A seat for the guide key of a sliding handrail, 240 a year.

- It is welded into the wall of a mild steel post, 55 mm outside and 46 mm bore.
- It holds a hardenable steel key with an 18 mm round shank, pressed in from outside. The key can be drawn out again for service.
- The key's tongue reaches into a slot in the 45 mm stem that slides in the post. The stem's 4 mm wall meets the flanks of the 10 mm wide tongue centred 3.1 mm inside the post's bore line.
- Someone leaning sideways on the grip puts 6.6 kN across the tongue. The key must not tilt or work loose.
- Nothing may stand proud inside the bore.

Tilting is the danger: the load sits 3.1 mm beyond the seat's inner end, and the post's own 4.5 mm wall is too short to hold an 18 mm shank square.

A 12 mm long ring solves it. About its middle the load makes 6.6 × 9.1 = 60 N m. The pressure on the shank is then 31 MPa on average and peaks near 170 MPa at the inner edge, below the yield of S235.

The bore is 17.97 mm, a press fit for the shank. The outside is 25 mm, so 3.5 mm of steel stands round the key. The ring starts flush with the post's bore and stands 7.5 mm out of the wall.

It is sawn from bar of the same steel as the post. Drilling and reaming wait until it is welded in, because welding would spoil a finished press fit.

The model, in FreeCAD:

```python
"""Key boss."""

import FreeCAD as App
import Part
from FreeCAD import Vector

STEM_KEY_D = 18
KEY_BOSS = (25, 12)


def pressed(d):
    """The bore that holds a pressed-in shank of diameter d (P7)."""
    return round(d - 0.03, 2)


def round_tube(d, bore, height):
    tube = Part.makeCylinder(d / 2, height)
    return tube.cut(Part.makeCylinder(bore / 2, height))


result = round_tube(KEY_BOSS[0], pressed(STEM_KEY_D), KEY_BOSS[1])
Part.show(result)
```
